- Trip latch of a breaker: two catch tails rest on it until a coil turns it.
- z runs along the shaft, toward the front. Bushes of 16 mm bore lie at z = -95 to -75 and 50 to 70.
- The tails are 12 mm thick, centred on z = -54 and -22. They rest on top of a 20 mm shaft and end 0.03 mm short of its axis.
- Turned 15° from neutral it must hold them; 5° the other way it must let them fall past.
- A trip lever, 12 mm thick with a 16 mm bore and a 6 mm cross pin, sits at z = 90. In neutral the open side points 5° anticlockwise of the lever, seen from the front.
- Each tail presses with 0.4 kN, and an estimated 1.5 kN when the breaker latches.
- 6,000 operations, little grease. 300 a year.

A shaft cut to its middle is the simplest latch that a small coil can release: the load points almost at the axis, and only friction resists. At 15° the edge reaches 10 x sin 15° = 2.6 mm under the tails; at -5° it has cleared them by 0.9 mm.

I cut two notches, each 16 mm wide for a 12 mm tail, and leave the full round between them for stiffness. Their corners have a 1 mm radius. In the worse notch the latching peak bends the half section with about 77 Nm, which makes some 270 MPa at its edge. So the shaft is 42CrMo4, turned and milled. The edge slides under load, and is nitrided and ground.

The body is 20 mm, with 16 mm journals whose shoulders leave 0.2 mm of play at each plate. Grinding reliefs lie at both shoulders. The front journal runs on to z = 98 and takes lever and pin.

The model, in CadQuery:

```python
"""Half shaft. Milled to its middle where the catch's tails pass.

x points along the trip lever, here called the paddle. The places of plates, tails and paddle count toward the rear, so z is their negative.
"""

import cadquery as cq

PRESS = 0.02  # the body's radius is this much under its nominal size
RUN = 0.06  # a running shaft is this much under its hole
END_PLAY = 0.2
UNDERCUT_W, UNDERCUT_DEEP, UNDERCUT_R = 2, 0.6, 0.5  # at the shoulders of ground shafts
PLATE_T = 20
BAY = 125
FRONT_IN = -50
REAR_IN = FRONT_IN + BAY
REAR_OUT = REAR_IN + PLATE_T
CHEEK_GAP = 40
CHEEK_Y = 18
ROLLER_Y = CHEEK_Y + CHEEK_GAP / 2  # the middle between the catch's two plates
CAM_W = 18
LATCH_SHAFT_D = 20
LATCH_JOURNAL = 16
CATCH_T = 12
CATCH_YS = [ROLLER_Y + side * ((CAM_W + CATCH_T) / 2 + 1) for side in (-1, 1)]  # the middles of the two plates, whose tails rest on this shaft
HALF_SWING = 15
HALF_NOTCH = CATCH_T + 4
NOTCH_CORNER = 1
HALF_OVERRUN = 5
HALF_FLAT = (HALF_SWING - HALF_OVERRUN) / 2
PADDLE_T = 12
PADDLE_Y = -90
PADDLE_PIN = (6, 30)


def undercut(diameter, z, way):
    """Rounded run-out for the grinding wheel, from the shoulder at z."""
    floor, rim, end = diameter / 2 - UNDERCUT_DEEP, diameter / 2 + 0.25, z + UNDERCUT_W * way
    return (
        cq.Workplane("XZ")
        .moveTo(rim, z)
        .lineTo(floor + UNDERCUT_R, z)
        .tangentArcPoint((floor, z + UNDERCUT_R * way), relative=False)
        .lineTo(floor, end - UNDERCUT_R * way)
        .tangentArcPoint((floor + UNDERCUT_R, end), relative=False)
        .lineTo(rim, end)
        .close()
        .revolve(360, (0, 0), (0, 1))
    )


journal_r = (LATCH_JOURNAL - RUN) / 2
body_r = (LATCH_SHAFT_D - 2 * PRESS) / 2
rear, front = -REAR_OUT, PADDLE_T / 2 + 2 - PADDLE_Y
rear_shoulder, front_shoulder = END_PLAY - REAR_IN, -FRONT_IN - END_PLAY

# A shaft along z, chamfered at both ends
shaft = (
    cq.Workplane("XZ")
    .polyline([
        (0, rear),
        (journal_r - 1, rear),
        (journal_r, rear + 1),
        (journal_r, rear_shoulder),
        (body_r, rear_shoulder),
        (body_r, front_shoulder),
        (journal_r, front_shoulder),
        (journal_r, front - 1),
        (journal_r - 1, front),
        (0, front),
    ])
    .close()
    .revolve(360, (0, 0), (0, 1))
    .cut(undercut(LATCH_JOURNAL, rear_shoulder, -1))
    .cut(undercut(LATCH_JOURNAL, front_shoulder, 1))
)

# The paddle's pin goes right through
pin_hole = (
    cq.Workplane("XZ", origin=(0, LATCH_SHAFT_D, -PADDLE_Y))
    .circle(PADDLE_PIN[0] / 2)
    .extrude(2 * LATCH_SHAFT_D)
)
shaft = shaft.cut(pin_hole)

for y in CATCH_YS:
    notch = (
        cq.Workplane("XY")
        .box(LATCH_SHAFT_D, 2 * LATCH_SHAFT_D, HALF_NOTCH)
        .edges("|Y")
        .fillet(NOTCH_CORNER)
        .translate((LATCH_SHAFT_D / 2, 0, -y))
        .rotate((0, 0, 0), (0, 0, 1), HALF_FLAT)
    )
    shaft = shaft.cut(notch)

result = shaft
```
